Children push this toy by hand and hold it back while it runs. Between each axle and its wheel we need a part that drives normally but gives way at 0.08 N m in both directions, again and again, without tools or adjustment.

Datum: a shoulder on the axle. Outward from it the axle is 2.5 mm thick and 6.9 mm long, with a knurled seat. The wheel turns freely on the axle's other side. Its pocket opens toward you, 18 mm wide. Inside, from 4.0 to 5.7 mm beyond the shoulder, runs a track of 8.35 mm radius with 12 notches, 0.4 mm deep, with flanks at 42°. A cone leads into the track. The wheel's hub, 6.3 mm across, begins 0.2 mm beyond the shoulder.

Keep the part within 5 mm outward of the shoulder. It is fitted last, by pressing it on from outside. Two per robot make 200,000 a year.

A friction disc would need a spring and would drift as it wears, so I use the notches. Three fingers stand on a cap and reach along the axle into the wheel. Each ends in a nose that fits a notch. With 12 notches and three fingers, all noses drop in together every 30°.

At a radius of about 8.4 mm, 0.08 N m needs 3.2 N round the circle from each finger. On a 42° flank with some friction, that takes about 2.4 N of spring force. A finger 3.7 mm wide, 1.1 mm thick and some 7 mm long, on a cap that bends with it, should give about this when the nose is lifted by 0.4 mm; samples must confirm it. Its root then sees 2.4 × 7.2 / 0.75 = 23 MPa, which suits acetal, a good spring.

The 5.6 mm hub is pressed on the knurl until it meets the shoulder, so the noses always land on the track. Flats on the cap let the mould reach under the noses without a side core. Wear of the noses is to be tested.

The model, in CadQuery:

```python
"""Slip clutch. A cap with three fingers along the axle. Each nose rides out of its detent with 2.4 N, which takes 0.08 N m either way round.
Z points into the wheel from the cap's outer face; the axle's shoulder lies at z = 3.6."""

import math
import cadquery as cq

LEAD_IN = 0.3  # the chamfer at the mouth of a bore
TIGHT = 0.06
AXLE_TIP_D = 2.5
CLUTCH_W = 3.6
CLUTCH_DISC = 1.2
CLUTCH_R = 7.9
FINGERS, FINGER_W, FINGER_T, FINGER_TOP, NOSE_L = 3, 3.7, 1.1, 9, 1.2
DETENT_R = 8.35
DETENT_DEEP = 0.4
DETENT_RAMP = 42


def nose(grow=0.0):
    """The outline of a finger's nose, and of the detent that it lies in."""
    tip, foot = DETENT_R + DETENT_DEEP + grow, CLUTCH_R - 0.1
    half = lambda r: 0.25 + (tip - r) / math.tan(math.radians(DETENT_RAMP))
    return [(foot, -half(foot)), (tip, -half(tip)), (tip, half(tip)), (foot, half(foot))]


root_x = CLUTCH_R - FINGER_T / 2
top_x = CLUTCH_R + 0.1 - (FINGER_T - 0.15) / 2
finger = (
    cq.Workplane("XY", origin=(root_x, 0, CLUTCH_DISC - 0.1))
    .rect(FINGER_T, FINGER_W)
    .workplane(offset=FINGER_TOP - CLUTCH_DISC + 0.1)
    .center(top_x - root_x, 0)
    .rect(FINGER_T - 0.15, FINGER_W - 0.2)
    .loft()
    .union(cq.Workplane("XY", origin=(0, 0, FINGER_TOP)).polyline(nose()).close().extrude(-NOSE_L))
    .edges(">X")
    .edges(">Z")
    .chamfer(DETENT_DEEP)
)

clutch = (
    cq.Workplane("XY")
    .circle(CLUTCH_R + 0.3)
    .extrude(CLUTCH_DISC)
    .polarArray(CLUTCH_R + 1, 0, 360, FINGERS)  # flats, past which the mould reaches the noses
    .rect(2, 6)
    .cutBlind(CLUTCH_DISC)
    .union(cq.Workplane("XY").circle(2.8).extrude(CLUTCH_W))
)
for i in range(FINGERS):
    clutch = clutch.union(finger.rotate((0, 0, 0), (0, 0, 1), i * 360 / FINGERS))

# pressed on the axle's knurl, up to its shoulder
bore_d = AXLE_TIP_D - TIGHT
clutch = clutch.copyWorkplane(cq.Workplane("XY", origin=(0, 0, CLUTCH_W))).cskHole(bore_d, bore_d + 2 * LEAD_IN, 90)

result = clutch
```
